The tool head of a tree-tapping robot is built on two aluminium bars that meet at an angle. They don't touch; this part alone joins them.

- The bars are 45 mm square and turn by 45° at the knee. Their rear faces, run on, meet in a line, the datum; each bar's rear face ends 2 mm short of it.
- In each rear face an open slot, 8 mm wide, has two M6 threads in its floor, 28 and 50 mm from the datum line.
- On the first bar a mounting plate begins 91 mm from the datum. It is 10 mm thick, and nothing may stand further back than its rear face.
- Load: 84 N on the knife, parallel to the first bar, 205 mm in front of its rear face and 133 mm to one side.
- Outdoors, with sap and water.
- 50 a year.

The knife's force bends the knee with 84 × 0.205 = 17 N m. Its offset to one side adds 11 N m, which the first leg takes edgewise. The flat strap takes the 17 N m across its thickness, its weak way, so that sets the size.

At 40 mm wide and 6 thick it has 200 mm³ across a screw hole: 86 MPa, or about 93 with the edgewise part. At 3 mm it would reach 340 and yield. With M6 button heads, 3.3 mm high, the 6 mm strap also stays within the 10 mm behind the bars.

Each leg is 62 mm long, with two 6.6 mm holes at 28 and 50 mm. Two screws a leg stop it from turning on the bar, and 8.7 mm of metal remain beyond the outer hole. The strap ends well before the mounting plate.

S235 takes a 45° bend at an inner radius of 6 mm, equal to its thickness, without cracking. The radius starts 2.5 mm from the datum and rises only 0.02 mm by the bars' ends, so deburring those edges clears it. The strap is laser-cut with its holes, bent once and zinc plated.

The part in FreeCAD (millimetres):

```python
"""Knee strap. Its inside corner is the origin; one leg lies along y under z = 0."""

import FreeCAD as App
import Part
from FreeCAD import Vector
from math import atan2, cos, degrees, radians, sin

CLEAR = {2.5: 2.9, 3: 3.4, 4: 4.5, 5: 5.5, 6: 6.6, 8: 9, 10: 11}
KNEE_TURN = 45
KNEE_T, KNEE_W, KNEE_LEG, KNEE_SCREWS = 6, 40, 62, (28, 50)
DOWN = Vector(0, 0, -1)


def polar(r, angle, about=(0, 0)):
    return about[0] + r * cos(radians(angle)), about[1] + r * sin(radians(angle))


def heading(a, b):
    return degrees(atan2(b[1] - a[1], b[0] - a[0]))


def bore(d, depth):
    return Part.makeCylinder(d / 2, depth, Vector(0, 0, 0), DOWN)


def bent(line, t, r, width):
    """A bent sheet; line is its face on the bars, and the metal lies to the left."""
    ways = [heading(a, b) for a, b in zip(line, line[1:])]
    turns = [0, *((b - a + 180) % 360 - 180 for a, b in zip(ways, ways[1:])), 0]
    inner = [polar(t / cos(radians(turn / 2)), way + turn / 2 + 90, p) for p, way, turn in zip(line, [ways[0], *ways], turns)]
    points = [Vector(-width / 2, y, z) for y, z in [*line, *inner[::-1], line[0]]]
    sheet = Part.Face(Part.makePolygon(points)).extrude(Vector(width, 0, 0))
    for p, q, turn in list(zip(line, inner, turns))[1:-1]:
        for corner, radius in ((p, r + t * (turn > 0)), (q, r + t * (turn < 0))):
            middle = Vector(0, *corner)
            edges = [e for e in sheet.Edges if e.CenterOfMass.distanceToPoint(middle) < 0.01]
            sheet = sheet.makeFillet(radius, edges)
    return sheet


KNEE_LINE = [(KNEE_LEG, 0), (0, 0), polar(KNEE_LEG, 180 - KNEE_TURN)]
LEG_TURN = App.Placement(Vector(0, 0, 0), App.Rotation(Vector(1, 0, 0), -KNEE_TURN))
KNEE_STRAP_HOLES = [App.Placement(Vector(0, s, 0), App.Rotation()) for s in KNEE_SCREWS] + [
    LEG_TURN * App.Placement(Vector(0, -s, 0), App.Rotation()) for s in KNEE_SCREWS
]

strap = bent(KNEE_LINE, KNEE_T, KNEE_T, KNEE_W)
for hole in KNEE_STRAP_HOLES:
    strap = strap.cut(bore(CLEAR[6], KNEE_T).transformed(hole.toMatrix()))

result = strap
Part.show(result)
```
